- Closes the end of a ball nut, keeping grease in and pushing chips out of the screw's groove as the screw turns at up to 2,500 rpm.
- Datum: the nut's end face and the screw's axis; depth is measured into the nut.
- Seat in the nut: 28 mm in diameter, 5 mm deep.
- Screw: 20 mm outside, 17.35 mm at the groove's root, left hand, 5 mm lead, ball circle 20.6, flanks of 1.72 mm radius.
- Retaining screw: radial M3 x 4 with a dog point 2 mm across and 1 mm long, 3 mm deep from the end face. Its outer end must stay inside radius 18. At its angle the groove's middle lies 4 mm deep.
- Both ends of the nut have these same positions.
- Drag: all losses, the balls' own included, must stay under 0.2 N m.
- Exposed to coolant mist and chips.
- Yearly need: 6,000.

With so little torque to spare, the wiper runs clear of the screw. Its 20.5 mm bore leaves 0.25 mm at the crest, and a helical rib of 1.4 mm radius follows the groove with about 0.2 mm of room. Fine dust can still pass.

Acetal keeps these gaps in coolant mist, where nylon would swell. The ring is 27.8 mm across and 4.8 mm wide, 0.2 mm less than its seat each way. A 0.3 mm chamfer eases its inner edge in.

The rib covers 330°. Being less than a full turn, it never overlaps itself along the axis, so two mould halves can part along its crest.

A 2.2 mm pocket in the rim takes the screw's point. It is closed all round, so the wiper can neither turn nor slide out by more than 0.1 mm. The pocket's floor is at radius 13.1, which puts the 4 mm screw's outer end at 17.1, inside the limit. A side pin forms the pocket.

CAD program (CadQuery, mm):

```python
"""Wiper: z = 0 at its outer face, 0.2 mm inside the nut's end face; z runs into the nut."""

import cadquery as cq

SCREW_D, LEAD = 20, 5
BALL_CIRCLE = 20.6
TRACK_R = BALL_CIRCLE / 2
NUT_L = 43
SEAT_D = 28
SEAT_DEPTH = 5
SET_IN = 3
GROOVE_Z = (NUT_L + LEAD) / 2  # where the groove passes angle 0, so that both wipers are alike
WIPER_D, WIPER_BORE, WIPER_W = SEAT_D - 0.2, SCREW_D + 0.5, 4.8
RIB_R, RIB_ANGLE = 1.4, 330
WIPER_CHAMFER = 0.3
DOG_D = 2
POCKET_D, POCKET_FLOOR = DOG_D + 0.2, 13.1  # closed all round the point, so that the wiper can neither turn nor come out
WIPER_IN = SEAT_DEPTH - WIPER_W
RIB_Z = (GROOVE_Z - WIPER_IN) % LEAD  # where the rib passes angle 0
RIB_MIDDLE = (RIB_Z - WIPER_W / 2) / LEAD * 360


def wound(angle, z=0):
    """A place turned by angle along the left-hand helix that passes angle 0 at z."""
    return cq.Location((0, 0, z - LEAD * angle / 360), (0, 0, 1), angle)


def coil(section, angle=360):
    """A section in the XZ plane, swept up the helix."""
    path = cq.Wire.makeHelix(LEAD, LEAD * angle / 360, TRACK_R, lefthand=True)
    return section.sweep(path, isFrenet=True)


rib = coil(cq.Workplane("XZ").center(TRACK_R, 0).circle(RIB_R), RIB_ANGLE)
rib = cq.Workplane(obj=rib.val().moved(wound(RIB_MIDDLE + RIB_ANGLE / 2, RIB_Z)))

blank = cq.Workplane("XY").circle(WIPER_D / 2).extrude(WIPER_W)
bore = (
    cq.Workplane("XY")
    .circle(WIPER_BORE / 2)
    .extrude(WIPER_W)
    .rotate((0, 0, 0), (0, 0, 1), RIB_MIDDLE + 180)
)
pocket = (
    cq.Workplane("YZ", origin=(WIPER_D / 2, 0, SET_IN - WIPER_IN))
    .circle(POCKET_D / 2)
    .extrude(POCKET_FLOOR - WIPER_D / 2)
)

wiper = (
    blank.cut(bore)
    .union(rib)
    .intersect(blank)
    .faces(">Z")
    .edges(cq.selectors.RadiusNthSelector(-1))
    .chamfer(WIPER_CHAMFER)
    .cut(pocket)
)

result = wiper
```
